This lid closes a toy quadcopter's battery pack for good, and hangs the pack in the aircraft. Datum: floor under the aircraft's centre, nose toward −y, z up, mm.

- Tray: ABS, 25 wide, y −15.5 to 18.5, rim at z 18 once welded, walls 1.1. The rim is moulded with a ridge for the weld to melt, 0.5 wide and 0.35 high.
- Circuit board inside: 22.3 wide, top at z 15.1. It must not rattle far, nor be shaken when the pack is closed. Sockets at the middle of both ends. Charging lamp at (7.4, 13.1).
- Aircraft's channel: 27.2 wide, ceiling at z 19.2, open at the rear. Lugs stand in to x ±12.7, tops at z 17.9.
- A sprung nose, 6 wide, comes down to z 18.3 at y 8, with flanks of 60° in front and 35° behind.
- At the channel's mouth the ceiling has a notch 5.8 wide, up to z 20.3.
- The 12.5 g pack slides in nose first, one way round only. Pull up to 10 N.
- 100,000 a year.

The tray is ABS, so the lid is too: like welds to like by ultrasound, and no screws are needed. The lid is a moulded plate, 1 mm thick and 26.8 mm wide. Its edges overhang the tray by 0.9 mm a side and rest on the lugs with 0.7 mm of overlap. Ramps under their front ends help them onto the lugs.

A dimple at y 8 takes the sprung nose. The plate is thickened underneath, since the dimple would otherwise leave only 0.3 mm. A key on the rear edge, 5 mm wide and 0.8 mm high, fits the notch. Offered backwards, it meets the channel's ceiling and stops the pack.

Lips 0.7 mm deep locate the lid inside the tray's walls and leave the sockets free. Four pegs end 0.2 mm above the board: close enough to hold it down, but clear of it so that the welding horn doesn't shake it. A 1.8 mm hole shows the charging lamp.

The model, in CadQuery:

```python
"""Battery lid."""

from math import radians, tan
import cadquery as cq

WALL = 1
DRAFT = 1
GAP = 0.1
PACK_HALF = 12.5
PACK_FRONT = -15.5
PACK_REAR, PACK_RIM, PACK_WALL, LID_HALF, LID_LIP = 18.5, 18, 1.1, 13.4, 0.7
PACK_TOP = PACK_RIM + WALL
PACK_Y, PACK_LENGTH = (PACK_FRONT + PACK_REAR) / 2, PACK_REAR - PACK_FRONT
CHARGE_BOARD_Z = 14.3
CHARGE_LAMP = (7.4, 11.6)
LAMP_WINDOW_D = 1.8
LID_PEGS, PEG_PLAY = (-12.5, 11), 0.2  # the pegs stay clear of the board, so that the welding horn doesn't shake it
KEY = (5, 1.2, 0.8)  # on the lid's rear edge: it stops a pack that is offered the wrong way round
SLIDE_PLAY = 0.2
FLANGE_RAMP = (2.5, 0.45)
CHANNEL_TOP = PACK_TOP + SLIDE_PLAY
LATCH_BITE = 0.7
LATCH_Y = 8
LATCH_NOSE = 6
LATCH_FLANKS = (60, 35)  # the one that holds, and the one that the pack climbs on its way in; it pulls free at 6 to 10 N
PCB = 0.8


def turned(*points):
    """A solid of revolution about z from (radius, height) points."""
    return cq.Workplane("XZ").polyline(points).close().revolve(360, (0, 0, 0), (0, 1, 0))


def peg(d, root, tip, draft=DRAFT):
    """A boss or core pin, d across at the height root, drafted toward tip."""
    return turned((0, root), (d / 2, root), (d / 2 - abs(tip - root) * tan(radians(draft)), tip), (0, tip))


def pad(x0, x1, y0, y1, root, tip, draft=DRAFT):
    """A rib or pocket of these sizes at the height root, drafted toward tip."""
    lean = abs(tip - root) * tan(radians(draft))
    return (
        cq.Workplane("XY", origin=((x0 + x1) / 2, (y0 + y1) / 2, root))
        .rect(x1 - x0, y1 - y0)
        .workplane(offset=tip - root)
        .rect(x1 - x0 - 2 * lean, y1 - y0 - 2 * lean)
        .loft(ruled=True)
    )


def detent(play):
    """The tongue's nose, or with play its dimple in the lid."""
    low, high = PACK_TOP - LATCH_BITE - play, CHANNEL_TOP + 0.02
    corners = [(LATCH_Y + way * (0.2 + play + (z - low) / tan(radians(flank))), z) for way, flank in zip((-1, 1), LATCH_FLANKS) for z in (low, high)[::way]]
    return cq.Workplane("YZ").polyline(corners).close().extrude(LATCH_NOSE / 2 + (2 * SLIDE_PLAY if play else 0), both=True)


def make_battery_lid():
    inner = PACK_HALF - PACK_WALL - GAP
    lid = (
        cq.Workplane("XY", origin=(0, PACK_Y, PACK_RIM))
        .rect(2 * LID_HALF, PACK_LENGTH)
        .extrude(WALL)
        .edges("|Z and <Y")
        .chamfer(1)
        .edges("|Z and >Y")
        .fillet(1)
        .faces(">Z")
        .edges("<Y")
        .chamfer(0.5)
    )
    for side in (1, -1):  # lips that locate it, and pegs that hold the board down
        x0, x1 = sorted((side * inner, side * (inner - WALL - 0.15)))
        lid = lid.union(pad(x0, x1, PACK_FRONT + 2.6, PACK_REAR - 2.6, PACK_RIM + 0.1, PACK_RIM - LID_LIP))
        for y in LID_PEGS:
            lid = lid.union(pad(x0, x1, y - 1, y + 1, PACK_RIM + 0.1, CHARGE_BOARD_Z + PCB + PEG_PLAY))
        ramp = [(PACK_FRONT, PACK_RIM), (PACK_FRONT + FLANGE_RAMP[0], PACK_RIM), (PACK_FRONT, PACK_RIM + FLANGE_RAMP[1])]
        lid = lid.cut(cq.Workplane("YZ", origin=(side * PACK_HALF, 0, 0)).polyline(ramp).close().extrude(side * 2 * WALL))
        x0, x1 = sorted((side * 6, side * 9.5))
        for y in (PACK_FRONT + PACK_WALL + GAP, PACK_REAR - 2 * PACK_WALL - GAP):
            lid = lid.union(pad(x0, x1, y, y + PACK_WALL, PACK_RIM + 0.1, PACK_RIM - LID_LIP, 3))
    lid = lid.union(pad(-KEY[0] / 2, KEY[0] / 2, PACK_REAR - KEY[1], PACK_REAR, PACK_TOP, PACK_TOP + KEY[2]))
    lid = lid.union(pad(-LATCH_NOSE / 2 - 1.4, LATCH_NOSE / 2 + 1.4, LATCH_Y - 1.6, LATCH_Y + 2.1, PACK_RIM + 0.1, PACK_RIM - LATCH_BITE, 30))  # under the dimple
    lid = lid.cut(detent(0.03))
    # window of the charging lamp
    window = peg(LAMP_WINDOW_D, PACK_TOP + 0.1, PACK_RIM - 0.1, 2)
    return lid.cut(window.translate((CHARGE_LAMP[0], PACK_Y + CHARGE_LAMP[1], 0)))


result = make_battery_lid()
```
